A drone's rotor hangs on a thin shaft that turns in two ball bearings. Heights run up from the lower bearing's underside.

- The bearings have 2.00 mm bores and lie at 0 to 2.5 and 5.6 to 8.1 mm. The shaft must slide through them by hand.
- The bell's aluminium hub stands on the upper bearing, from 8.1 to 10.8 mm. Its bore is reamed to 2.00 mm and chamfered 0.3 mm on top. Its lowest 0.3 mm is a thin collar, only 2.9 mm outside.
- The joint with the hub holds against 1.9 N of upward pull at up to 15,000 rpm. The magnets and the blades are both fixed to the bell, so the motor's torque bypasses the shaft, which feels only the bearings' slight drag. Nothing may stand above the hub.
- Below, a 0.2 mm shim and a DIN 6799 clip of size 1.5, 0.4 mm thick, keep the rotor from lifting out.
- Free room ends 3 mm below the bearing.
- The rotor's end play is set when the shaft is fitted to the bell.

Yearly need: 400,000.

A set screw would unbalance so small a rotor, so the shaft is pressed into the hub. It has two diameters: 1.99 mm for the bearings and 2.02 mm for the hub. It goes in from above, thin end first, and the depth of the press sets the end play.

The thick part starts 0.3 mm above the hub's foot, so it doesn't spread the thin collar. About 2.1 mm of it grips. The pull of 1.9 N needs only 1.9 / (0.15 × 13 mm²) = 1 MPa of pressure, and the bearings' drag adds little.

The clip's groove is 1.5 mm across and 0.45 mm wide, just under the shim. The shaft runs on to −1.5 mm, which leaves a sound shoulder below the clip. A 0.3 mm chamfer there leads it into the bearings.

Stainless steel 420 wire is cut and pointed in a header, the quickest way to 400,000 plain pins. The groove is turned, and the shaft is then hardened and ground to size.

CAD program (build123d, mm):

```python
"""Motor shaft. z = 0 is the motor's mounting face, 0.8 mm above the lower bearing's underside."""

import math
from types import SimpleNamespace
from build123d import *

ADD = Mode.ADD
MOTOR_H = 10
SPIGOT_H = 0.8
TUBE_Z = 7.3
BEARING = SimpleNamespace(bore=2, outer=5, wide=2.5)  # MR52ZZ
BEARING_Z = (-SPIGOT_H, TUBE_Z - BEARING.wide)
SHAFT_D, SHAFT_Z, SHAFT_LEAD, CLIP_GROOVE, CLIP_T = 1.99, (-2.3, MOTOR_H), 0.3, 1.5, 0.4  # groove for DIN 6799 1.5
SHIM = (3, 2.05, 0.2)  # keeps the clip off the bearing's outer ring
CLIP_Z = BEARING_Z[0] - SHIM[2] - CLIP_T - 0.025
SHAFT_SEAT_D, SHAFT_SEAT_Z = 2.02, TUBE_Z + 0.3  # pressed into the bell's reamed bore as far as sets the end play


def outline(corners, inset=0.0, z=0.0, least=0.25):
    """A face at height z through corners (x, y, radius), drawn in by inset; round corners keep the least radius."""
    if sum(a[0] * b[1] - b[0] * a[1] for a, b in zip(corners, corners[1:] + corners[:1])) < 0:
        corners = corners[::-1]
    points, arcs, edges = [Vector(x, y, z) for x, y, _ in corners], [], []
    for before, at, after, (_, _, radius) in zip(points[-1:] + points, points, points[1:] + points[:1], corners):
        a, b = (at - before).normalized(), (after - at).normalized()
        turn = math.atan2(a.cross(b).Z, a.dot(b))
        tip = at + Vector(-a.Y - b.Y, a.X + b.X) * (inset / (1 + a.dot(b)))
        r = max(radius - math.copysign(1, turn) * inset, min(radius, least)) if radius else 0
        reach = r * math.tan(abs(turn) / 2)
        arcs.append((tip - a * reach, tip + (b - a).normalized() * (r / math.cos(turn / 2) - r) if r else None, tip + b * reach))
    for (start, middle, end), following in zip(arcs, arcs[1:] + arcs[:1]):
        if middle is not None:
            edges.append(Edge.make_three_point_arc(start, middle, end))
        if (following[0] - end).length > 1e-5:
            edges.append(Edge.make_line(end, following[0]))
    return Face(Wire(edges))


def turned(points, mode=ADD):
    """A half section (radius, z) revolved about z."""
    return revolve(Plane.XZ * outline([(*p, 0)[:3] for p in points]), Axis.Z, mode=mode)


r, low, high = SHAFT_D / 2, CLIP_Z - 0.025, CLIP_Z + CLIP_T + 0.025
with BuildPart() as part:
    turned([(0, SHAFT_Z[0]), (r - SHAFT_LEAD, SHAFT_Z[0]), (r, SHAFT_Z[0] + SHAFT_LEAD), (r, low), (CLIP_GROOVE / 2, low), (CLIP_GROOVE / 2, high), (r, high),
            (r, SHAFT_SEAT_Z - 0.2), (SHAFT_SEAT_D / 2, SHAFT_SEAT_Z), (SHAFT_SEAT_D / 2, SHAFT_Z[1] - 0.15), (r - 0.15, SHAFT_Z[1]), (0, SHAFT_Z[1])])

result = part.part
```
